The cable comes out of the end of each thruster, just where it gets knocked. Give it a guard that straddles the housing's end.

The housing is 70 in diameter with a wall 10 thick, and the edge of its end is rounded to a radius of 10. The datum is its flat end and its axis. The wall is free for fixing from 15 to 67 below the end, at 0 and 180 degrees; long screws run inside it at 50, 130, 225 and 315. On the end stand a cable fitting, 15 off the axis at 270 degrees, and a zinc button, 17 off at 90 degrees. The fitting's hexagon is 5 high, and its 12 mm body rises to 9. The button is 16 across and 8 high. The cable is 7 thick and bends to a radius of 22 on its centre line, so it reaches about 35 above the end. On two of a vehicle's four thrusters another housing stands 43 beyond the end.

Crews will also lift by it: two of these carry a 35 kg vehicle, so 175 N straight up at its middle. Salt water. We need twenty a year.

A bent strap is enough: up one side, across the end and down the other. It is 316 sheet, 3 thick, cut by laser and bent with an inner radius of 16.

The crown passes over fitting and button, but beside the rising cable, whose near side is 11.5 off the axis. So the strap is 16 wide, which leaves 3.5 between them. Its crown runs 36 above the end, and its top lies at 39.

A crown just clear of the hexagon, 6 above the end, is too low. In 2 mm sheet its top lies 8 above the end, so the fitting stands 1 proud of it and the cable is unguarded. Nor do fingers or a hook pass under its middle. At 36 they have 27 over the fitting, and the strap stands higher than the cable's bend. It ends 4 short of the next housing, where there is one. No hand or hook closes round it there, so crews lift by the two that stand free.

The cable must leave beside a leg, not across it. That is asked of the cable's designer: led parallel to the crown, it passes the leg's edge with 3.5 to spare.

Lifting sets the thickness. Held at its top screws the strap is a portal 64.5 high and 73 wide. The moment at mid-crown is 175 × 73 / 4 × (1 − 1/2.88) = 2.1 N m. With a section modulus of 16 × 3² / 6 = 24 mm³ that is about 87 MPa, against a yield of 205, so a snatch of twice the load stays below yield. At 2 thick the stress would be about 193 MPa: that holds a steady lift, but a snatch may bend it.

Each leg has three 3.4 holes, 12 apart, for M3 screws 8 long, which go 5 into the wall. Six screws share the load at 29 N each.

The part in build123d (millimetres):

```python
"""Bail. The origin lies on the housing's axis, level with the strap's feet, 58 below the flat end.
y points out of the end, x to 0 degrees and z to 270. BAIL_FOOT_Z, BAIL_TOP_Z and BAIL_HOLE_ZS count from 167 below the end."""

from build123d import *

X = Vector(1, 0, 0)
CLEAR = {3: 3.4, 4: 4.5, 5: 5.5, 6: 6.6, 8: 9}  # clearance holes, ISO 273
CAN_D = 70
BAIL_W = 16
BAIL_T = 3
BAIL_BEND = 16
BAIL_FOOT_Z = 109
BAIL_TOP_Z = 203
BAIL_HOLE_ZS = (116, 128, 140)
BAIL_LEG = BAIL_TOP_Z - BAIL_BEND - BAIL_FOOT_Z
BAIL_RUN = [BAIL_LEG, (-90, BAIL_BEND), CAN_D - 2 * BAIL_BEND, (-90, BAIL_BEND), BAIL_LEG]


def at(point, z_dir, x_dir=None):
    return Location(Plane(Vector(point), x_dir=x_dir, z_dir=z_dir))


def strip_section(start, heading, run, thickness):
    """The edge of a bent strip. run: lengths of flats, and (angle to the left, inner radius); the metal lies left of start."""
    here, way, steps = Vector(start), Vector(1, 0).rotate(Axis.Z, heading), []
    for item in run:
        left = way.rotate(Axis.Z, 90)
        if isinstance(item, tuple):
            angle, radius = item
            centre = here + left * (radius + thickness if angle > 0 else -radius)
            marks = [(centre + (here - centre).rotate(Axis.Z, a), left.rotate(Axis.Z, a)) for a in (0, angle / 2, angle)]
            way = way.rotate(Axis.Z, angle)
        else:
            marks = [(here, left), (here + way * item, left)]
        steps.append(marks)
        here = marks[-1][0]
    with BuildSketch() as section:
        with BuildLine():
            for marks in steps:
                for side in (0, thickness):
                    (ThreePointArc if len(marks) == 3 else Line)(*[p + n * side for p, n in marks])
            for p, n in (steps[0][0], steps[-1][-1]):
                Line(p, p + n * thickness)
        make_face()
    return section.sketch


section = strip_section((-CAN_D / 2, 0), 90, BAIL_RUN, BAIL_T)
with BuildPart() as bail:
    extrude(section, amount=BAIL_W / 2, both=True)
    with Locations(*[at((0, z - BAIL_FOOT_Z, 0), X) for z in BAIL_HOLE_ZS]):
        Hole(CLEAR[3] / 2)

result = bail.part
```
